When the ingot is taken out of our crystal puller, a gate closes the throat above the furnace while the melt below is still at 1,420 °C. We need something under the gate that keeps this radiation off the gate and its rubber seal.

The gate is a disc of 444 mm. Shut, its underside lies on the valve's floor, over a throat of 400 mm bore, and seals on a ring of 415 mm inside diameter. In the middle of the underside is a boss, 56 mm across and 3 mm high, tapped M6.

To open, the gate rises 15 mm and swings aside over the floor. Whatever hangs below it must pass over the floor as well, fixings included, and over the sealing ring, which lies in the floor and stands 1.5 mm above it while the gate is up.

There is argon with some silicon monoxide around it, at 20 mbar or up to atmospheric pressure. No load but its own weight. One per machine, 200 a year.

A bright sheet sends most of the radiation back, so the shield is a polished disc and not a block of insulation. It is laser-cut from 310, a stainless steel made for heat, which keeps its surface longer than common grades.

At 380 mm it covers nearly the whole throat and has 10 mm of room all round. It hangs inside the bore when the gate is shut, so it must not catch on the edge.

Height is scarce. Of the 15 mm lift, the boss takes 3 mm, the sheet 1.5 mm and the head of an M6 screw 6 mm, which leaves 4.5 mm over the floor and 3 mm over the sealing ring.

The only hole is the 6.6 mm one in the centre. Held there alone, the hot disc can grow outward without buckling: 600 K would add about 2 mm to its radius. It touches the gate only at the boss; elsewhere a 3 mm gap lies between them, and the argon in it conducts some heat across, but far less than touching metal would.

The model, in build123d:

```python
"""Gate shield. A bright sheet that hangs in the throat under the shut gate, and keeps the furnace's radiation off it and its seal"""

from build123d import *

CLEAR = {4: 4.5, 6: 6.6, 8: 9, 10: 11, 12: 13.5, 16: 17.5, 20: 22, 24: 26}
CENTRE = ((0, 0),)
GATE_SHIELD_D = 380
GATE_SHIELD_T = 1.5


def prism(sketch, a, b, axis="Z", mode=Mode.ADD):
    """Extrudes a sketch from a to b along an axis. It is drawn in (y, z) for X, (x, z) for Y and (x, y) for Z."""
    plane = {"X": Plane.YZ.offset(a), "Y": Plane.XZ.offset(-b), "Z": Plane.XY.offset(a)}[axis]
    extrude(plane * sketch, b - a, dir=plane.z_dir, mode=mode)


def boss(d, a, b, at=CENTRE, axis="Z", mode=Mode.ADD):
    with BuildSketch(mode=Mode.PRIVATE) as sketch:
        with Locations(*at):
            Circle(d / 2)
    prism(sketch.sketch, a, b, axis, mode)


def bore(d, a, b, at=CENTRE, axis="Z"):
    boss(d, a, b, at, axis, Mode.SUBTRACT)


with BuildPart() as part:
    boss(GATE_SHIELD_D, 0, GATE_SHIELD_T)
    bore(CLEAR[6], 0, GATE_SHIELD_T)

result = part.part
```
